- Fixes one landing leg of a drone under its deck. The leg must come out for repair and go back with its skid at the same heading.
- Datum: where the leg's axis meets the deck's flat underside; x outboard, y fore and aft.
- The leg is a tube, 14 mm outside and 11 mm inside, splayed 30° outboard. Its end lies 9 mm down the axis. A 2.8 mm hole crosses it fore and aft, 16 mm from that end.
- The 2 mm deck has 2.8 mm holes at x = -4 and 12, y = ±14.5, with M2.5 threads fixed above them.
- A 10 mm tube runs fore and aft at x = -15.7, its axis 10 mm below the deck. Stay clear of it.
- Landing: 50 N upward at x = 95, y = ±123, 165 mm below the deck.
- 4,000 a year, outdoors.

The load's offset gives 50 x 123 = 6,150 N mm about the x axis. Half of it twists the leg in its socket. A cross bolt alone would carry 3,075 / 14 = 220 N on each side of the tube, so a clamp shares the twist. The bolt sets the heading.

The socket holds 23 mm of the leg, with a 2.4 mm wall at the mouth. A 1.2 mm slit opens it on the outboard side, and a pinch bolt through two ears draws it shut. The flange is 30 x 38 mm and 4 mm thick. It ends at x = -13 and stays above the neighbouring tube. The worst deck bolt pulls about 240 N.

PA6-GF30 is injection moulded, drawn along the leg so that the socket needs no slide. The deck holes then lie 30° off the draw, and the two clamp holes lie across it. All six are drilled in a jig. The seat is moulded small and reamed to 14 mm, since a tapered bore would grip the leg only at one end.

The model, in CadQuery:

```python
"""Leg mount. z runs down the leg from the plate's underside, and x along the skid."""

import math
import cadquery as cq

DRAFT = 1  # degrees, on moulded walls
SIDES = (1, -1)
CLEAR_M25 = 2.8
DRILL_POINT = 0.3  # of the diameter, at 118 degrees
LEG_D, LEG_BORE, SPLAY = 14, 11, 30
MOUNT_T, MOUNT_X, MOUNT_HALF, MOUNT_BOLT_XS, MOUNT_BOLT_Y = 4, (-13, 17), 19, (-4, 12), 14.5
MOUNT_D, MOUNT_L, MOUNT_FLOOR, MOUNT_CROSS = 19, 32, 9, 25
MOUNT_SLIT_Z, MOUNT_SLIT = 12, 1.2  # the pinch bolt draws the slit socket onto the leg, and the cross bolt sets the skid's heading
PINCH_Y, PINCH_Z, PINCH_SEAT, PINCH_EAR = 12, 28, 4.4, 15
BOLT_SEAT_D, BOLT_SEAT_H = 6, 0.8  # round the cross bolts


def lead_in(d, size=0.4):
    """The chamfer at the mouth of a bore that runs down from z = 0."""
    return cq.Workplane(obj=cq.Solid.makeCone(d / 2 - size, d / 2 + size, 2 * size, cq.Vector(0, 0, -2 * size)))


slant = math.radians(SPLAY)
lean = math.tan(math.radians(DRAFT))
MOUNT_FACE = cq.Plane(
    origin=(0, 0, 0), xDir=(0, math.cos(slant), math.sin(slant)), normal=(0, math.sin(slant), -math.cos(slant))
)  # the plate's underside, seen from the leg
MOUNT_HOLES = [(x, s * MOUNT_BOLT_Y) for x in MOUNT_BOLT_XS for s in SIDES]
MOUNT_SEAT = MOUNT_D / 2 + BOLT_SEAT_H
drilled = True

# socket
mount = cq.Workplane(
    obj=cq.Solid.makeCone(
        MOUNT_D / 2 + lean * (MOUNT_L + MOUNT_FLOOR) / 2,
        MOUNT_D / 2 - 0.1,
        MOUNT_L + MOUNT_FLOOR,
        cq.Vector(0, 0, -MOUNT_FLOOR),
    )
)

# A rib on each side seats the cross bolt, and a third makes the ears of the pinch bolt
for y, width, length in ((0, 2 * MOUNT_SEAT - 0.3, BOLT_SEAT_D + 1), (PINCH_EAR / 2, 2 * PINCH_SEAT - 0.2, PINCH_EAR)):
    ends = []
    for z, grow in ((MOUNT_L, 0), (-MOUNT_FLOOR, lean * (MOUNT_L + MOUNT_FLOOR))):
        end = cq.Sketch().rect(width + grow * 1.1, length + 2 * grow).vertices().fillet(0.6)
        ends.append(end.moved(cq.Location(cq.Vector(0, y, z))))
    mount = mount.union(cq.Workplane("XY").placeSketch(*ends).loft(ruled=True))
mount = mount.cut(cq.Workplane(MOUNT_FACE).rect(100, 100).extrude(50))

# flange, with its edges drawn along the leg
ends = []
for depth in (0, MOUNT_T):
    end = (
        cq.Sketch()
        .rect(MOUNT_X[1] - MOUNT_X[0] - depth / 10, 2 * MOUNT_HALF - depth / 10)
        .vertices()
        .fillet(3)
    )
    ends.append(end.moved(cq.Location(cq.Vector(sum(MOUNT_X) / 2 + depth * math.tan(slant), 0, -depth))))
mount = mount.union(cq.Workplane(MOUNT_FACE).placeSketch(*ends).loft(ruled=True))

# the leg's seat, cored small, and a smaller core above it
mount = mount.cut(
    cq.Workplane(
        obj=cq.Solid.makeCone(LEG_D / 2 - 0.6, LEG_D / 2 - 0.3, MOUNT_L - MOUNT_FLOOR, cq.Vector(0, 0, MOUNT_FLOOR))
    )
)
mount = mount.cut(
    cq.Workplane(
        obj=cq.Solid.makeCone(LEG_BORE / 2 + 0.1, LEG_BORE / 2 + 0.4, 2 * MOUNT_FLOOR, cq.Vector(0, 0, -MOUNT_FLOOR))
    )
)
mount = mount.cut(lead_in(LEG_D, 0.6).translate((0, 0, MOUNT_L)))

slit_top = MOUNT_SLIT / 2 + (MOUNT_L - MOUNT_SLIT_Z) * math.tan(math.radians(0.6 * DRAFT))
mount = mount.cut(
    cq.Workplane("XZ")
    .polyline(
        [
            (-MOUNT_SLIT / 2, MOUNT_SLIT_Z),
            (MOUNT_SLIT / 2, MOUNT_SLIT_Z),
            (slit_top, MOUNT_L),
            (-slit_top, MOUNT_L),
        ]
    )
    .close()
    .extrude(-(PINCH_EAR + 1))
)

if drilled:
    # the seat is reamed to the leg's size, and ends in the drill's point
    mount = mount.cut(
        cq.Workplane("XY", origin=(0, 0, MOUNT_FLOOR)).circle(LEG_D / 2).extrude(MOUNT_L - MOUNT_FLOOR)
    )
    mount = mount.cut(
        cq.Workplane(
            obj=cq.Solid.makeCone(
                0, LEG_D / 2, DRILL_POINT * LEG_D, cq.Vector(0, 0, MOUNT_FLOOR - DRILL_POINT * LEG_D)
            )
        )
    )
    mount = mount.cut(
        cq.Workplane("YZ")
        .pushPoints([(0, MOUNT_CROSS), (PINCH_Y, PINCH_Z)])
        .circle(CLEAR_M25 / 2)
        .extrude(MOUNT_D, both=True)
    )
    mount = mount.cut(cq.Workplane(MOUNT_FACE).pushPoints(MOUNT_HOLES).circle(CLEAR_M25 / 2).extrude(-MOUNT_T))

result = mount
```
